A 12 mm brushless motor needs its rear end closed. The closure also holds the rotor's rear bearing in line and lets the winding's terminals out. Depths are in mm from the can's rear rim, inward.

- Can: aluminium, mouth 11.2 across and 1.0 deep, then a step to 10.5. Its 0.4 wall can be rolled inward at the rim. The rim has a notch 1.5 wide.
- Bearing: 4.0 outside, 1.2 wide, from 0.8 to 2.0. Only the outer ring may be touched.
- Shaft: 1.5, turning at 45,400 rpm.
- Terminals: five, 0.4 square, pitch 1.27, in a row 3.7 from the axis on the side opposite the notch. They enter from inside.
- Winding: a ring with a 6.0 bore begins at 1.15.
- A sensor magnet turns 0.2 behind the rim's plane.
- A spring pushes the bearing rearward with 1.5 N. The winding reaches 120 °C.
- 50,000 a year.

The terminals must be insulated and the winding runs at up to 120 °C, so the cap is moulded in PBT-GF30. It keeps its size when warm and takes up little moisture.

A 1.0 mm disc, 0.06 mm oversize, presses into the can's mouth up to the step, which centres the bearing without a fixture. The disc's rear edge is bevelled by 0.3 mm over 0.4 mm, so the can's rim can be rolled over it without standing out toward the magnet. A key in the can's notch sets the angle of the terminal holes.

The bearing sits in a 5.6 mm boss that passes inside the winding's ring. A plain moulded bore would vary too much for such a small bearing, so six narrow ribs grip the outer ring and crush to fit. A lip takes the spring's 1.5 N and closes to 1.8 mm round the shaft, with a relief that clears the inner ring. The terminal holes are 0.65 mm wide, with funnels on the inside to guide the pins.

CAD program (CadQuery, mm):

```python
"""Motor end cap. Pressed into the can up to its step, and held by the rolled rim. It holds the rear bearing on crush ribs, against a lip that closes round the shaft."""

import cadquery as cq

RIB = 0.8
FILLET = 0.5
BREAK, CLEAR = 0.1, 0.1  # chamfers of small edges, room between pieces
FINE_LEAD_IN = 0.2  # where a wall or journal is too thin for the full one
MOULDED_GRIP = 0.06
CAN_D = 12
CAN_Z = 9.9  # the can's rear rim, on the same scale as ROTOR_BEARING_Z; the cap is drawn with this rim at z = 0
CAN_MOUTH_D = 11.2
CAN_STEP_D = 10
CAN_NOSE_D = 5.6
CAN_NOTCH, KEY_ANGLE = (1.5, 1.7), 90  # in the rim, for the keys of the terminal ring and the end cap
END_CAP_THICK, END_CAP_SHAFT_HOLE, END_CAP_RELIEF = 1.0, 1.8, (3.3, 0.2)
RIM_ROLL, RIM_HIGH = 0.3, 0.4  # how far the can's rim is rolled in over the end cap's bevel, and on what height
SEAT_RIBS, SEAT_RIB_WIDE = 6, 0.15  # crush ribs round the rear bearing
REAR_ROTOR_BEARING = (1.5, 4, 1.2, 0.6, 7)
ROTOR_BEARING_Z = (10.7, 17.2)
TERMINALS = 5
TERMINAL_PITCH = 1.27
TERMINAL_ROW = 3.7
TERMINAL_HOLE = 0.65
TERMINALS_X = [(k - TERMINALS // 2) * TERMINAL_PITCH for k in range(TERMINALS)]


def turned(*corners):
    """A half section through (diameter, z) corners, revolved about Z."""
    return cq.Workplane("XZ").polyline([(d / 2, z) for d, z in corners]).close().revolve(360, (0, 0), (0, 1))


def key(z, high):
    """The key that lies in the notch of the motor's can."""
    y0, y1 = CAN_STEP_D / 2 - FILLET, CAN_D / 2 - 2 * CLEAR
    return (
        cq.Workplane("XY", origin=(0, 0, z))
        .center(0, (y0 + y1) / 2)
        .rect(CAN_NOTCH[0] - CLEAR, y1 - y0)
        .extrude(high)
        .rotate((0, 0, 0), (0, 0, 1), KEY_ANGLE - 90)
    )


_, outside, wide = REAR_ROTOR_BEARING[:3]
seat = ROTOR_BEARING_Z[0] - CAN_Z
rim, high, terminals = CAN_MOUTH_D + MOULDED_GRIP, seat + wide - CLEAR, [(x, -TERMINAL_ROW) for x in TERMINALS_X]
grip = outside - MOULDED_GRIP

cap = turned(
    (0, 0),
    (rim - 2 * RIM_ROLL, 0),
    (rim, RIM_HIGH),
    (rim, END_CAP_THICK - BREAK),
    (rim - 2 * BREAK, END_CAP_THICK),
    (0, END_CAP_THICK),
)
cap = cap.union(key(RIM_HIGH, END_CAP_THICK - BREAK - RIM_HIGH))
cap = cap.union(cq.Workplane("XY").circle(CAN_NOSE_D / 2).extrude(high))

# the bearing's seat, with its crush ribs
seat_plane = cq.Workplane("XY", origin=(0, 0, seat))
ribs = seat_plane.polarArray(outside / 2, 0, 360, SEAT_RIBS).rect(RIB, SEAT_RIB_WIDE).extrude(high - seat)
cap = cap.cut(seat_plane.circle((outside + CLEAR) / 2).extrude(wide)).union(ribs)

# the bore: shaft hole, relief behind the bearing, ribs cut to size, lead-in
cap = cap.cut(
    turned(
        (0, 0),
        (END_CAP_SHAFT_HOLE, 0),
        (END_CAP_SHAFT_HOLE, seat - END_CAP_RELIEF[1]),
        (END_CAP_RELIEF[0], seat - END_CAP_RELIEF[1]),
        (END_CAP_RELIEF[0], seat),
        (grip, seat),
        (grip, high - FINE_LEAD_IN),
        (grip + 2 * FINE_LEAD_IN, high),
        (0, high),
    )
)

result = (
    cap.copyWorkplane(cq.Workplane("XY", origin=(0, 0, END_CAP_THICK)))
    .pushPoints(terminals)
    .cskHole(TERMINAL_HOLE, TERMINAL_HOLE + 2 * FINE_LEAD_IN, 90)
)
```
